People who come to a substation must see which room lies behind each pair of doors, so one leaf of each pair carries a name plate, 900 a year in all. It sits at chest height on varnished pine boards, 88 mm wide at 113 mm pitch, centred on one board. Just below it a steel rail stands 1.5 mm proud of the boards, and the plate has to lie flat above that. It hangs outdoors in sun, rain and road dust for the life of the house.

The boards decide the width. At 204 mm the plate covers the middle board, bridges the 25 mm gap on each side and reaches 33 mm onto the next boards. The four nail holes lie 94 mm to either side of the centre, which puts every nail 25 mm in from a board's edge, where it is less likely to split the wood.

The height is 100 mm, with the holes 8 mm from the top and bottom edges. They are 2.2 mm, an easy fit for a 2 mm nail whose head still covers them. The corners are rounded to 3 mm so that they don't catch a sleeve.

I use 1 mm aluminium. It can't bleed rust onto the varnished wood, and it lies flat across the gaps. Laser cutting gives the outline and holes in one pass, and a powder coat makes a pale, even ground for the name.

The model, in FreeCAD:

```python
"""Room sign."""

import FreeCAD as App
import Part
from FreeCAD import Vector

ROOM_SIGN = (204, 100)
SIGN_T = 1
ROOM_NAILS = [(u, z) for u in (-94, 94) for z in (8, 92)]

width, height = ROOM_SIGN
sign = Part.makeBox(width, SIGN_T, height, Vector(-width / 2, -SIGN_T, 0))
corners = [e for e in sign.Edges if abs(e.Length - SIGN_T) < 1e-6]
sign = sign.makeFillet(3, corners)

holes = [Part.makeCylinder(2.2 / 2, SIGN_T, Vector(u, -SIGN_T, z), Vector(0, 1, 0)) for u, z in ROOM_NAILS]
sign = sign.cut(holes)

result = sign
Part.show(result)
```
